- Pilot air under this piston opens a vent valve; a spring above it shuts the valve.
- Datum: the stem's shoulder, on which the piston sits. Heights are with the valve shut.
- Stem: 4.9 mm across, with an M3 stud 5 mm long above the shoulder.
- Cylinder: 22 mm bore in aluminium. A ledge at 5.2 mm, with a 13 mm hole in it, stops the piston after 1.2 mm of lift.
- Spring: 12 mm outside, 1.4 mm wire. It gives 52 N at 10.1 mm long, and its upper end bears on a roof at 14.1 mm. It needs centring.
- Seal: O-ring 19 x 1.5, greased.
- Air: 4 to 6 bar; the valve must open at 4 bar. No air may leak into the spring's room.
- Dry of resist, 15 to 35 °C.
- Quantity: 300 a year.

At 4 bar the air acts on the 22 mm bore less the 5 mm stem seal: 0.4 MPa x 360 mm² = 144 N, against 52 N from the spring. That leaves a margin for friction.

The disc is 4 mm thick. This gives the spring its 10.1 mm and leaves 1.2 mm to the ledge. At 6 bar the piston meets the ledge with less than 216 N on 244 mm², under 1 MPa, so plastic will do. Acetal slides on aluminium without scoring it, and turns quickly from bar.

The seal groove has a 19.4 mm root. It squeezes the 1.5 mm cord to 1.3 mm, lightly, since this seal has to slide.

A boss 8.5 mm across and 5 mm high fits inside the spring with 0.35 mm a side and centres it. It also gives depth for a blind M3 thread. The stud is longer than the disc is thick, and a through hole would let air past the thread into the spring's room.

The part in FreeCAD (millimetres):

```python
"""Valve piston."""

from math import radians, tan

import FreeCAD as App
import Part
from FreeCAD import Vector

COARSE = {2.5: 0.45, 3: 0.5, 4: 0.7, 5: 0.8}
ACT_BORE = 22
ACT_PISTON_T = 4
ACT_TAPPED = 5.8
ACT_SPRING = 12
ACT_WIRE = 1.4
ACT_BOSS = 5
ACT_GROOVE = 19.4


def rod(d, z0, z1):
    return Part.makeCylinder(d / 2, z1 - z0, Vector(0, 0, z0))


def cone(d0, z0, d1, z1):
    return Part.makeCone(d0 / 2, d1 / 2, z1 - z0, Vector(0, 0, z0))


def groove(d, z0, z1):
    return rod(d + 12, z0, z1).cut(rod(d, z0, z1))


def drilled(d, depth):
    """A blind hole with its point, down from z = 0."""
    point = cone(0, -depth - d / 2 / tan(radians(59)), d, -depth)
    return rod(d, -depth, 0).fuse(point)


def tapped(d, depth, pitch=None):
    pitch = pitch or COARSE[d]
    return rod(d, -depth, 0).fuse(drilled(d - pitch, depth + 2 * pitch))


p = rod(ACT_BORE - 0.1, 0, ACT_PISTON_T)
p = p.fuse(rod(ACT_SPRING - 2 * ACT_WIRE - 0.7, 0, ACT_PISTON_T + ACT_BOSS))
p = p.removeSplitter()
p = p.cut(groove(ACT_GROOVE, ACT_PISTON_T / 2 - 1, ACT_PISTON_T / 2 + 1))
# blind, so that no air passes the thread
p = p.cut(tapped(3, ACT_TAPPED).rotated(Vector(0, 0, 0), Vector(1, 0, 0), 180))

result = p.removeSplitter()
Part.show(result)
```
